The robot's domed head has a wide opening in front that needs a dark, glossy pane, like a face. Youngsters will throw things at it.

All heights are from the ground. The head is round about the robot's upright axis. Its outer profile there is an arc of radius 800, centred 446 beyond the axis at height 966.5, and its wall is 3 thick. Seen from the front, the opening runs from 1,136 to 1,249 in the middle and rises to tips at 245 each side, 1,285 or so high. The pane goes behind the wall, and the joint must keep rain out.

A camera's mount with a round nose of 44.6 comes through the pane in the middle, at 1,193, square to its face. Nothing else looks through it.

-10 to 50 °C, in full sun. We build 150 a year.

The pane has to survive a thrown stone, so it is 3 mm smoked polycarbonate. The tint is in the sheet and needs no paint. Plain polycarbonate turns brittle in full sun, and then a stone would break it, so the sheet must be a forming grade with a UV-protective layer, and that face goes outward.

It is curved both ways, so it is vacuum-formed to the inside of the head, with 0.2 left for adhesive. A formed sheet varies in thickness and would blur a picture, but the only camera has its own way through: a 45 hole at 1,193, which leaves 0.2 round the mount's nose for glue.

The outline doesn't copy the opening. Its edges are hidden behind the wall, so the pane is trimmed square: from 1,126 to 1,298 high, within a width of 516, and cut off 130 before the axis. These are straight cuts on a simple fixture. At the chin they leave about 10 of lap to bond and seal; over the middle there is far more.

CAD program (build123d, mm):

```python
"""Visor."""

import functools
import math
from build123d import *

BOND = 0.2
WALL = 3
HEAD_R, HEAD_Z = 348, 1064
HEAD_ARCS = ((800, 7, 28), (285, 28, 72))  # radius, lean at its start and at its end
VISOR_PANE = (516, 1126, 1298, 130)  # width, bottom, top, and how far before the axis it ends
CAMERA_Z = 1193
CAMERA_HOLE = 45


def sin(angle):
    return math.sin(math.radians(angle))


def cos(angle):
    return math.cos(math.radians(angle))


def toward(bearing):
    return Vector(sin(bearing), -cos(bearing), 0)


def facing(origin, normal, x_dir=None):
    """A place with its z along the normal, and its x level."""
    normal = Vector(normal).normalized()
    level = Vector(0, 0, 1).cross(normal)
    return Plane(origin, x_dir or (level if level.length > 1e-6 else (1, 0, 0)), normal).location


def head_arcs():
    """Centre, radius and leans of the head's arcs; the last closes the crown."""
    point, arcs = Vector(HEAD_R, HEAD_Z), []
    for radius, a, b in (*HEAD_ARCS, (None, HEAD_ARCS[-1][2], 90)):
        radius = radius or point.X / cos(a)
        arcs.append((point - Vector(cos(a), sin(a)) * radius, radius, a, b))
        point = arcs[-1][0] + Vector(cos(b), sin(b)) * radius
    return arcs


def on_head(z, bearing):
    centre, radius, _, _ = next(arc for arc in head_arcs() if z <= arc[0].Y + arc[1] * sin(arc[3]))
    lean = math.degrees(math.asin((z - centre.Y) / radius))
    return facing(toward(bearing) * (centre.X + radius * cos(lean)) + Vector(0, 0, z),
                  toward(bearing) * cos(lean) + Vector(0, 0, sin(lean)))


@functools.cache
def dome(inset):
    """The head as one solid, so far inside the skin, drawn on a little past the rim."""
    with BuildPart() as part:
        with BuildSketch(Plane.YZ.rotated((0, 0, 25))):
            with BuildLine():
                arcs = [CenterArc(centre, radius - inset, a - (k == 0), b - a + (k == 0))
                        for k, (centre, radius, a, b) in enumerate(head_arcs())]
                Polyline(arcs[-1] @ 1, (0, (arcs[0] @ 0).Y), arcs[0] @ 0)
            make_face()
        revolve(axis=Axis.Z)
    return part.part


VISOR_INSET = WALL + BOND
VISOR_CAMERA = on_head(CAMERA_Z, 0) * Pos(0, 0, -VISOR_INSET)
VISOR_HOLES = [(VISOR_CAMERA, CAMERA_HOLE)]


def drills(holes):
    return [place * Solid.make_cylinder(d / 2, 4 * WALL, Plane((0, 0, -2.5 * WALL))) for place, d in holes]


width, bottom, top, before = VISOR_PANE
with BuildPart() as visor:
    with Locations((0, -before, bottom)):
        Box(width, HEAD_R, top - bottom, align=(Align.CENTER, Align.MAX, Align.MIN))
    add(dome(VISOR_INSET), mode=Mode.INTERSECT)
    add(dome(VISOR_INSET + WALL), mode=Mode.SUBTRACT)
    add(drills(VISOR_HOLES), mode=Mode.SUBTRACT)

result = visor.part
```
